- Needle for the final setting test of cement, to ISO 9597: 1.13 ± 0.05 mm across, 30 ± 1 mm showing, square flat tip.
- Datum: the tip.
- A brass ring, 5 mm across, 6 mm long, with a 1.15 mm bore, is soldered on. Its front face must sit 0.5 ± 0.1 mm behind the tip on every needle, without a setting gauge.
- The upper end is soldered into a holder with a 1.15 mm hole, 6 mm deep, starting 30 mm from the tip.
- Pushed lengthwise with 3 N; must stay straight.
- Wet, alkaline cement.
- 2,000 a year.

The ring's position is the hard part: 0.1 mm is too fine to judge by eye while soldering. So the needle carries its own stop, a shoulder 1.8 mm across and 1 mm long, starting 6.5 mm from the tip. The 6 mm ring is pushed against it from the tip end, and its front face lands 0.5 mm back.

Hard stainless spring wire resists bending and cement. It is bought thicker than the shoulder and ground down to 1.13 mm on both sides of it, with the tip ground square.

Total length is 36 mm: 30 showing and 6 in the holder. Fixed at the top and free at the tip, 30 mm of this wire buckles at about 42 N, far above the 3 N it carries.

CAD program (OpenSCAD, mm):

```openscad
// Final needle.

$fn = 96;

NEEDLE_D = 1.13;
FINAL_L = 30;
NEEDLE_SEAT = 6;
RING_L = 6;
RING_SETBACK = 0.5;
// on the final needle; the ring is soldered against it, which fixes the setback
SHOULDER_D = 1.8;
SHOULDER_L = 1;
SHOULDER_Z = RING_SETBACK + RING_L;

// Its flat tip is at z = 0.
module needle(length) {
    cylinder(d = NEEDLE_D, h = length + NEEDLE_SEAT);
}

module shoulder() {
    translate([0, 0, SHOULDER_Z])
        cylinder(d = SHOULDER_D, h = SHOULDER_L);
}

union() {
    needle(FINAL_L);
    shoulder();
}
```
